A driverless cart carries its navigation sensor on a crossbar ahead of the deck, and this piece lifts the sensor's mount above that bar. Take the middle of the bar's top face as datum: the bar is 450 mm long and 60 mm wide, with 8 mm slots running lengthwise 15 mm either side of its centreline. The mount's seat must lie 60 mm up and 15 mm ahead of the centreline; the mount is 100 mm wide over its ears, with two 5.5 mm holes 41 mm either side of the middle. Its cable drops behind the piece and needs 100 mm of free width there. Sensor and mount weigh under 0.5 kg, and sills may shake them at 5 g. Twenty are needed a year.

The load is only 0.5 × 9.81 × 5 = 25 N, so stiffness and easy adjustment matter more than strength. A length of 30 × 60 mm slotted profile in 6063-T6, stood on edge, gives the 60 mm height straight from the stock. Sawing is the only forming step.

The slot along the top takes nuts for the mount's two screws, so the sensor can be shifted sideways without drilling. The lower slot in the rear face, 15 mm up, takes corner brackets, which reach the bar's rear slot. At 210 mm long the piece has room for two 28 mm brackets with their middles 178 mm apart. That leaves 150 mm between them for the cable.

The part in build123d (millimetres):

```python
"""Riser, drawn standing on one sawn end: Z runs along its length, and as fitted X points up and Y ahead.

The origin is the middle of that end, 30 mm above the bar's top face and 15 mm ahead of its centreline.
"""

from build123d import *

SLOT, LIP, PROFILE_WALL, CORE = 8, 2.1, 2.2, 6.8
SLOT_SHAPE = {30: (8.25, 4.7, 9), 40: (8.5, 9.5, 12.5), 50: (8.5, 9.5, 12.5)}  # half width inside, depth of its upright part, depth
BAR = (2, 1, 30)
RISER_L = 210
Z = Vector(0, 0, 1)


def mirrored(half):
    """A line that is symmetric about x = 0, from its right half."""
    return [(-x, y) for x, y in half[::-1]] + list(half)


def profile_section(across, high, cell):
    """A slotted profile: a core in each cell, a slot on each outer side of it, and hollows between."""
    width, height, (half, upright, deep), t = across * cell, high * cell, SLOT_SHAPE[cell], PROFILE_WALL
    xs, ys = [(i - (across - 1) / 2) * cell for i in range(across)], [(j - (high - 1) / 2) * cell for j in range(high)]
    mouths = [Location((x, s * height / 2), 90 - 90 * s) for x in xs for s in (1, -1)] + [Location((s * width / 2, y), -90 * s) for y in ys for s in (1, -1)]
    floor = half - (deep - upright)
    with BuildSketch() as hollows:
        Rectangle(width - 2 * t, height - 2 * t)
        with Locations(*mouths):
            Polygon(*mirrored([(floor + 0.4 * t, -deep - t), (half + t, -upright - 0.4 * t), (half + t, 0)]), align=None, mode=Mode.SUBTRACT)
        with GridLocations(cell, cell, across, high):
            RegularPolygon(9, 4, mode=Mode.SUBTRACT)
            if min(across, high) > 1:
                Rectangle(cell, t, mode=Mode.SUBTRACT)
                Rectangle(t, cell, mode=Mode.SUBTRACT)
    with BuildSketch() as section:
        RectangleRounded(width, height, cell / 10)
        with Locations(*mouths):
            Polygon(*mirrored([(floor, -deep), (half, -upright), (half, -LIP), (SLOT / 2, -LIP), (SLOT / 2, 1)]), align=None, mode=Mode.SUBTRACT)
        add([face for face in hollows.faces() if face.area > 30], mode=Mode.SUBTRACT)
        with GridLocations(cell, cell, across, high):
            Circle(CORE / 2, mode=Mode.SUBTRACT)
    return section.sketch


section = profile_section(*BAR)
length = RISER_L

with BuildPart() as stock:
    extrude(section, length, dir=Z)

result = stock.part
```
